- Main shaft and first-stage rotor of a vacuum pump: 1430 rpm, 14.7 N m. 1,000 a year.
- Datum, mm: z from the middle of stage one, motor side negative.
- Stage one: iron bore 128 × 136, centred 9 below the shaft. Gaps: 0.05 at the top, 0.08 endwise in all.
- Two opposed vanes, 36 deep and 9.9 thick, with 6.4 mm springs between them at z ±16 and ±48.
- Bushes, 25 bore, 20 long: z −78.5, 93.5, 148.5. Play 0.04. Lip seals run at z −108 to −94.
- Coupling hub: 24 bore, z −176 to −141.
- Second rotor: pushed on at z 121; its springs cross the shaft at z 113 and 129.
- Both sit on 8 × 7 × 25 keys.
- Oil pump gear: z 164 to 170, 14 bore with a flat 5.5 from the axis.
- Atmospheric pressure pushes sideways on the rotor with 1,500 N.

Rotor and shaft are one piece of C45, so no joint can upset the 0.05 mm gap. The piece is turned and slotted, then the journals are hardened for the bushes and lip seals, and the running faces are ground.

The body's radius is 64 − 9 − 0.05 = 54.95 mm and its length 136 − 0.08 = 135.92 mm. The journals are 24.96 mm.

The vane slots are 10 mm wide and reach in to 18 mm from the axis. At the top of the turn a vane's back edge comes to 55 − 36 = 19 mm, which leaves 1 mm. The slots also stay outside the journals, so a cutter can run straight through both ends.

The bush at z 93.5 takes 685 N, 25.5 mm from the body. That bends the journal with 685 × 25.5 / 1,530 = 11 N/mm², little for this steel.

Springs pass through 7 mm holes. The second rotor's key seat is a quarter turn from its spring holes, with 5 mm of steel between. A flat on the 13.95 mm end drives the oil pump.

CAD program (CadQuery, mm):

```python
"""First rotor."""

import cadquery as cq

SUPPORT_L = 144
MOTOR_X = -16
MOTOR_END = 60
BORE = 128
ROTOR_D = 110
SEAL_GAP = 0.05
END_PLAY = 0.08
FRONT_T, STAGE_1, MIDDLE_T, STAGE_2, END_T = 28, 136, 36, 34, 32
JOURNAL, BUSH_PLAY, RUN_FIT, COUPLING_SEAT, STUB_D, STUB_FLAT = 25, 0.04, 0.05, 24, 14, 5.5
BUSH_L = 20
SLOT_W = 10
SLOT_ROOT = 18
SPRING_HOLE = 7
SPRINGS = {STAGE_1: (-48, -16, 16, 48), STAGE_2: (-8, 8)}  # from the middle of the stage
KEY_W = 8
KEY_H = 7
KEY_L = 25
KEY_SUNK = 4
HUB_L = 35
HUB_GAP = 20
STATOR_1_X = SUPPORT_L + FRONT_T
MIDDLE_X = STATOR_1_X + STAGE_1
STATOR_2_X = MIDDLE_X + MIDDLE_T
END_X = STATOR_2_X + STAGE_2
COVER_X = END_X + END_T
HUB_X = MOTOR_X + MOTOR_END - HUB_L
SHAFT_X = HUB_X + HUB_L + HUB_GAP

MID_1, MID_2 = STATOR_1_X + STAGE_1 / 2, STATOR_2_X + STAGE_2 / 2
SHAFT_FRONT, JOURNAL_END, SHAFT_END = SHAFT_X - MID_1, END_X + BUSH_L - MID_1, COVER_X - 0.5 - MID_1
KEYS = [(COUPLING_SEAT, SHAFT_FRONT + HUB_L / 2), (JOURNAL, MID_2 - MID_1)]  # seat, z
FLAT_L = 7
ROTOR_R, JOURNAL_R, STUB_R = ROTOR_D / 2 - SEAL_GAP, (JOURNAL - BUSH_PLAY) / 2, (STUB_D - RUN_FIT) / 2


def rotor_profile():
    seat, half = COUPLING_SEAT / 2, (STAGE_1 - END_PLAY) / 2
    shoulder = SHAFT_FRONT + HUB_L
    return [(seat - 1, SHAFT_FRONT), (seat, SHAFT_FRONT + 1), (seat, shoulder), (JOURNAL_R, shoulder + 2), (JOURNAL_R, -half),
            (ROTOR_R, -half), (ROTOR_R, half), (JOURNAL_R, half), (JOURNAL_R, JOURNAL_END - 1), (JOURNAL_R - 1, JOURNAL_END),
            (STUB_R, JOURNAL_END), (STUB_R, SHAFT_END - 0.5), (STUB_R - 0.5, SHAFT_END)]


rotor = (
    cq.Workplane("XZ")
    .polyline([(0, SHAFT_FRONT), *rotor_profile(), (0, SHAFT_END)])
    .close()
    .revolve(360, (0, 0, 0), (0, 1, 0))
)

# vane slots
for side in (-1, 1):
    slot = cq.Workplane("XY").box(BORE - SLOT_ROOT, SLOT_W, STAGE_1)
    rotor = rotor.cut(slot.translate((side * (SLOT_ROOT + BORE) / 2, 0, 0)))

# spring holes of both stages
spring_places = [(0, z) for z in SPRINGS[STAGE_1]] + [(0, MID_2 - MID_1 + z) for z in SPRINGS[STAGE_2]]
rotor = rotor.cut(
    cq.Workplane("YZ")
    .pushPoints(spring_places)
    .circle(SPRING_HOLE / 2)
    .extrude(SLOT_ROOT + 1, both=True)
)

for seat, z in KEYS:
    keyway = cq.Workplane(cq.Plane((0, seat / 2 - KEY_SUNK, z), (0, 0, 1), (0, 1, 0)))
    rotor = rotor.cut(keyway.slot2D(KEY_L, KEY_W).extrude(KEY_H))

# drives the oil pump
flat = cq.Workplane("XY").box(2 * STUB_D, STUB_D, FLAT_L, centered=(True, False, False))
rotor = rotor.cut(flat.translate((0, STUB_FLAT - RUN_FIT, SHAFT_END - FLAT_L)))

result = rotor
```
